- Job: the bottom plate of a welding robot's floor stand. It passes the robot's load to the floor.
- Datum: the plate's centre, on its upper face.
- Above: a square steel column, 280 mm outside with a 6 mm wall, stands centred on the plate for good. Its upper end is closed.
- Below: a concrete floor with four M20 anchors at ±185 mm both ways.
- Load: 313 kg of robot and stand, and an overturning moment of 4 kN m in any direction when the arm stops hard.
- Any tilt here is magnified at the torch, more than 2 m out.
- Fitters handle the plate by its edges. Indoors, with weld spatter.
- 600 a year.

The moment tries to lift two anchors. Taken about the plate's far edge, each pulls (4,000 − 3,070 × 0.22) / (2 × 0.405) ≈ 4.1 kN.

I make the foot a 440 mm square of S235, 20 mm thick, laser cut and welded to the column. The anchors stand 45 mm outside the column's face, so on the lifted side the plate bends at 2 × 4,100 × 45 / 29,300 ≈ 13 MPa. The pressed side is worse. There the floor pushes back at the plate's edge, 80 mm outside the column, with 2 × 4,100 + 3,070 ≈ 11,300 N: 11,300 × 80 / 29,300 ≈ 31 MPa. When the robot tips toward a corner, the anchors' pull, shared by their distance from that corner, and the weight make about 10,100 N. It acts 114 mm beyond the column's corner, on a section 236 mm wide: 10,100 × 114 / 15,700 ≈ 73 MPa, well below the steel's yield at 225 MPa. A 10 mm plate would see four times that, about 290 MPa, and yield; it would also bend eight times as far.

The 22 mm anchor holes leave 24 mm to the plate's edge. A 60 mm hole in the middle vents the column, which is otherwise closed when its last seam is welded. The outer edges, and the holes' upper edges, are broken 0.3 mm for the fitters' hands.

CAD program (FreeCAD, mm):

```python
"""Pedestal foot. The origin is the plate's centre on its lower face, 20 mm below the brief's datum; z points up."""

import FreeCAD as App
import Part
from FreeCAD import Vector

EDGE_BREAK = 0.3  # chamfer on the cut edges that a hand meets; small pieces are tumbled instead

PEDESTAL_FOOT = 440
PEDESTAL_PLATE = 20
FLOOR_HOLES = [Vector(u * 370 / 2, v * 370 / 2, 0) for u in (-1, 1) for v in (-1, 1)]
PEDESTAL_VENT = 60


def pedestal_foot_blank():
    plate = Part.makeBox(PEDESTAL_FOOT, PEDESTAL_FOOT, PEDESTAL_PLATE, Vector(-PEDESTAL_FOOT / 2, -PEDESTAL_FOOT / 2, 0))
    corners = [e for e in plate.Edges if abs(e.CenterOfMass.z - PEDESTAL_PLATE / 2) < 0.01]
    plate = plate.makeFillet(10, corners)
    bores = [Part.makeCylinder(22 / 2, PEDESTAL_PLATE, p) for p in FLOOR_HOLES]
    bores.append(Part.makeCylinder(PEDESTAL_VENT / 2, PEDESTAL_PLATE))
    return plate.cut(bores)


plate = pedestal_foot_blank()

# The outline is broken on both faces, the openings only on the upper one; their edges are full circles with one vertex
lower = [e for e in plate.Edges if abs(e.CenterOfMass.z) < 0.01 and len(e.Vertexes) == 2]
upper = [e for e in plate.Edges if abs(e.CenterOfMass.z - PEDESTAL_PLATE) < 0.01]
plate = plate.makeChamfer(EDGE_BREAK, lower + upper)

result = plate
Part.show(result)
```
